- Shows two drive-status LEDs, which sit at the back of a server drive carrier, at its front face.
- Datum: centre of the carrier's frame joint; x rearward, y left, z up; mm.
- LEDs face forward just behind x 119.5, at y 36.5, z 0.05 and 4.65.
- Front windows end at x -15.8: 1.7 wide, 3.0 high, centred at y 33.3, z -1.15 and 2.55.
- Between them runs a channel in a side rail: floor y 37.2, z -1.45 to 5.25. Its upper edge slopes up by 0.9 from x 88 to 100, and both edges slope down by 1.2 from x 11 forward to x 0. Near x 0 it opens inward.
- Nibs over the channel, with undersides at y 35.6, hold whatever lies in it: below at x 20, 80 and 112.5, above at x 80.
- Ribs stand between the two light paths at x 13.6 to 18.6, 48.4 to 53.4, 106.5 to 111.5 and 113.5 to 118.5.
- The front ends are fed blind into their windows.
- 300,000 a year.

Two light paths 135 mm long must go in as one piece, so I join two bars with three bridges and mould them in clear polycarbonate in a polished tool.

Each bar is 1.4 x 2.7 mm, which leaves 0.15 mm all round in the front windows and 0.2 mm under the nibs. The bars lie 1 mm apart over most of their length. Bends in height have a 60 mm radius and the sideways jog 20 mm, so that little light leaves at the turns.

The bridges are 1.6 mm long, because each one lets some light cross. They stand at x 20, 47 and 112.5. The last fits between two ribs with 0.2 mm each side and locates the pipe lengthwise; the other two have more play, so shrinkage can't jam it.

The sprue sits on the middle bridge, clear of the polished edges and end faces. The front tips have 0.3 mm chamfers to find their windows.

CAD program (CadQuery, mm):

```python
"""Light pipe."""

import cadquery as cq

HALF = 7.5
RAIL_OUT = 38.1
RAIL_TIP = 119.5
CHANNEL_Y = 37.2
PIPE_ROOM = 30.2
BAR_ZS = (-1.3, 2.4)
BAR_H = 2.7
BAR_T = 1.4
RISE, RISE_XS, DROP, DROP_XS, SWEEP_R = 0.9, (88, 100), 1.2, (0, 11), 60
BRIDGE_XS = (20, 47, 112.5)
BRIDGE_L = 1.6
BRIDGE_R = 0.4
LAMP_Y, JOG_X, JOG_R, TIP_EDGE = 33.3, 5, 20, 0.3  # the way to the two lamp windows, and the tips' lead-in
FRONT = -15.8


def strip(edge, other, r):
    """The outline between two lines that run front to rear, with every bend rounded to r and the ends left sharp."""
    points = edge + other[::-1]
    return cq.Sketch().polygon(points + points[:1]).vertices("not(<X or >X)").fillet(r).reset()


def pipe_edge(z, rises):
    """An edge of the light pipe from the side, front to rear: it drops toward the lamps' windows, and the upper bar rises to its LED."""
    rear = [(RISE_XS[0], z), (RISE_XS[1], z + RISE)] if rises else []
    return [(FRONT, z - DROP), (DROP_XS[0], z - DROP), (DROP_XS[1], z), *rear, (RAIL_TIP, z + RISE * rises)]


def pipe_face(off):
    """A line along the light pipe from above, off its middle."""
    y = CHANNEL_Y - BAR_T / 2 + off
    return [(FRONT, LAMP_Y + off), (-JOG_X, LAMP_Y + off), (JOG_X, y), (RAIL_TIP, y)]


def bar(z, rises):
    """A bar of the light pipe, as wide as the room for it."""
    return (
        cq.Workplane("XZ", origin=(0, PIPE_ROOM, 0))
        .placeSketch(strip(pipe_edge(z, rises), pipe_edge(z + BAR_H, rises), SWEEP_R))
        .extrude(-(RAIL_OUT - PIPE_ROOM))
    )


bridges = (
    cq.Workplane("XY", origin=(0, 0, BAR_ZS[0]))
    .pushPoints([(x, PIPE_ROOM) for x in BRIDGE_XS])
    .box(BRIDGE_L, RAIL_OUT - PIPE_ROOM, BAR_ZS[1] + BAR_H - BAR_ZS[0], centered=(True, False, False))
)

plan = (
    cq.Workplane("XY")
    .placeSketch(strip(pipe_face(-BAR_T / 2), pipe_face(BAR_T / 2), JOG_R))
    .extrude(HALF, both=True)
)

result = (
    bar(BAR_ZS[0], False)
    .union(bar(BAR_ZS[1], True))
    .union(bridges)
    .edges("|Y")
    .filter(lambda e: any(abs(e.Center().x - x) < BRIDGE_L for x in BRIDGE_XS))
    .fillet(BRIDGE_R)
    .intersect(plan)
    .faces("<X")
    .edges()
    .chamfer(TIP_EDGE)
)
```
